- The fixed core of an SC/APC test port. It holds a fibre ferrule, whose end is polished at 8 degrees, and a replaceable plug adapter at the same angle about the axis.
- Datum: the outer face of a plastic seat; z outwards.
- Below it, seat and case wall are 3.7 mm thick together, with a 12.1 mm hole. A 0.5 mm lock washer and a 2 mm nut, M12 x 0.75, follow.
- Two ribs on the seat, 14.1 mm apart, stop rotation.
- Ferrule holder: 3.96 mm across, with a collar 5.8 mm across and 1.5 mm thick, its seat at z = -4.5. Collar and adapter each have a key 2.44 mm wide that reaches out to 4.5 mm from the axis.
- Adapter: seats at z = 2.5, with a 5.9 mm spigot and two M2 screws 7 mm either side of the axis, parallel to the ribs.
- Plugs go in and out daily.
- 4,000 a year.

Fine threads and concentric seats a few millimetres across point to turned metal; brass C360 cuts cleanly, and nickel plating protects it.

The angle matters most, so a single keyway, 2.5 mm wide, serves both collar and adapter. Each key has 0.06 mm of play, about half a degree either way, and a new adapter finds the same position as the old one.

The 6 mm counterbore is 7 mm deep and ends at the collar's seat. Below it a 4 mm bore guides the holder for another 5.5 mm. Both are cut in one chucking, so they share an axis.

The flange is 18 mm across and 2.5 mm thick, with flats 14 mm apart that lie between the ribs and take the nut's torque. The full 18 mm remains where the M2 threads need it.

The M12 x 0.75 shank is 10 mm long, with a 10.8 mm relief under the flange. There the wall outside the keyway is thinnest, at 0.9 mm.

The part in FreeCAD (millimetres):

```python
"""Bulkhead. z = 0 is the underside of the flange, whose flats lie between the seat's ribs. M12 x 0.75 outside, two M2 for the adapter."""

import FreeCAD as App
import Part
from FreeCAD import Vector

PORT_D = 12
FLANGE_D = 18
FLANGE_FLATS = 14
FLANGE_T = 2.5
BULKHEAD_L = 10
RELIEF = 1.5
RELIEF_D = 10.8
COUNTERBORE, KEYWAY_W, KEYWAY_R, FERRULE_SEAT = (6, 7), 2.5, 3.25, 4  # one keyway clocks both the angled ferrule and the adapter
ADAPTER_SCREWS = [(0, -7), (0, 7)]

r, root = PORT_D / 2, RELIEF_D / 2
chamfer = r - root
flange = Part.makeCylinder(FLANGE_D / 2, FLANGE_T).common(
    Part.makeBox(FLANGE_FLATS, 2 * FLANGE_D, 3 * BULKHEAD_L, Vector(-FLANGE_FLATS / 2, -FLANGE_D, -1.5 * BULKHEAD_L))
)
relief = Part.makeCylinder(root, RELIEF, Vector(0, 0, -RELIEF))
thread = Part.makeCylinder(r, BULKHEAD_L - RELIEF - chamfer, Vector(0, 0, chamfer - BULKHEAD_L))
lead_in = Part.makeCone(root, r, chamfer, Vector(0, 0, -BULKHEAD_L))
bulkhead = flange.multiFuse([relief, thread, lead_in])

floor = FLANGE_T - COUNTERBORE[1]
counterbore = Part.makeCylinder(COUNTERBORE[0] / 2, COUNTERBORE[1], Vector(0, 0, floor))

w = KEYWAY_W / 2
a, b = Vector(0, -w, floor), Vector(KEYWAY_R, -w, floor)
c, d = Vector(KEYWAY_R, w, floor), Vector(0, w, floor)
outline = Part.Wire([
    Part.LineSegment(a, b).toShape(),
    Part.Arc(b, Vector(KEYWAY_R + w, 0, floor), c).toShape(),
    Part.LineSegment(c, d).toShape(),
    Part.LineSegment(d, a).toShape(),
])
keyway = Part.Face(outline).extrude(Vector(0, 0, COUNTERBORE[1]))

ferrule_seat = Part.makeCylinder(FERRULE_SEAT / 2, FLANGE_T + BULKHEAD_L, Vector(0, 0, -BULKHEAD_L))
screws = Part.makeCompound([Part.makeCylinder(1, FLANGE_T, Vector(x, y, 0)) for x, y in ADAPTER_SCREWS])

result = bulkhead.cut(counterbore.fuse(keyway)).cut(ferrule_seat).cut(screws).removeSplitter()
Part.show(result)
```
